- Closes the top of a regulator's setting knob and hides the screw end and clip inside. It is pressed in once, by hand, and must stay on when the machine shakes.
- Datum: the knob's flat top face, which runs from 21.5 to 24.6 mm diameter.
- The well below is 21.4 mm across at its floor, 4.3 mm down.
- Four catches stand in the well at 90°, each 2.8 mm wide. Their inner faces lie on a 20.6 mm circle and they reach 1.5 mm down.
- The screw's end, 5 mm across, stands 0.15 mm above the datum when the knob is down.
- Indoors, 5 to 45 °C, oily hands.
- 20,000 a year.

It has to snap in without a tool or glue, so I mould it in acetal, which takes the short bend of a snap well.

The disc is 24 mm across, just inside the knob's flat rim, and 1.6 mm high with a slightly crowned top. Its underside is hollowed to 0.35 mm above the datum, which clears the screw's end by 0.2 mm.

A skirt of 20.5 mm passes between the catches. Its barb starts 1.5 mm down, level with their lower edges, and measures 21.3 mm, so it hooks under each by 0.35 mm. Below the barb the skirt tapers to 20.3 mm as a lead. It ends 3 mm down, clear of the well's floor. The skirt is 1 mm thick, so that it gives as the barb passes. Two slides in the tool form the barb.

CAD program (FreeCAD, mm):

```python
"""Cap."""

import math

import FreeCAD as App
import Part
from FreeCAD import Vector

CAP_D, CAP_H = 24, 1.6
CAP_SEAT = 20.6
CAP_BARB = 0.4
CAP_SKIRT = 3


def turned(*outline):
    """Revolves corners (diameter, z) or (diameter, z, radius) about the z axis."""
    points = [Vector(d / 2, 0, z) for d, z, *_ in outline]
    edges = []
    start = last = points[0]
    for i, corner in enumerate(outline[1:], 1):
        point = points[i]
        if len(corner) == 3:
            radius = corner[2]
            back = (points[i - 1] - point).normalize()
            ahead = (points[(i + 1) % len(points)] - point).normalize()
            inward = (back + ahead).normalize()
            half = back.getAngle(ahead) / 2
            reach = radius / math.tan(half)
            middle = point + inward * (radius / math.sin(half) - radius)
            arc_start, arc_end = point + back * reach, point + ahead * reach
            edges.append(Part.LineSegment(last, arc_start).toShape())
            edges.append(Part.Arc(arc_start, middle, arc_end).toShape())
            last = arc_end
        else:
            edges.append(Part.LineSegment(last, point).toShape())
            last = point
    edges.append(Part.LineSegment(last, start).toShape())
    section = Part.Face(Part.Wire(edges))
    return section.revolve(Vector(0, 0, 0), Vector(0, 0, 1), 360)


seat, catch = CAP_SEAT - 0.1, -CAP_SKIRT / 2
cap = turned((0, CAP_H), (CAP_D / 2, CAP_H - 0.1, 50), (CAP_D, CAP_H - 0.5, 0.5), (CAP_D, 0), (seat, 0), (seat, catch), (seat + 2 * CAP_BARB, catch),
             (seat + 2 * CAP_BARB, catch - 0.3), (seat - 0.2, -CAP_SKIRT), (seat - 2, -CAP_SKIRT), (seat - 2, 0.35, 0.4), (0, 0.35))

result = cap
Part.show(result)
```
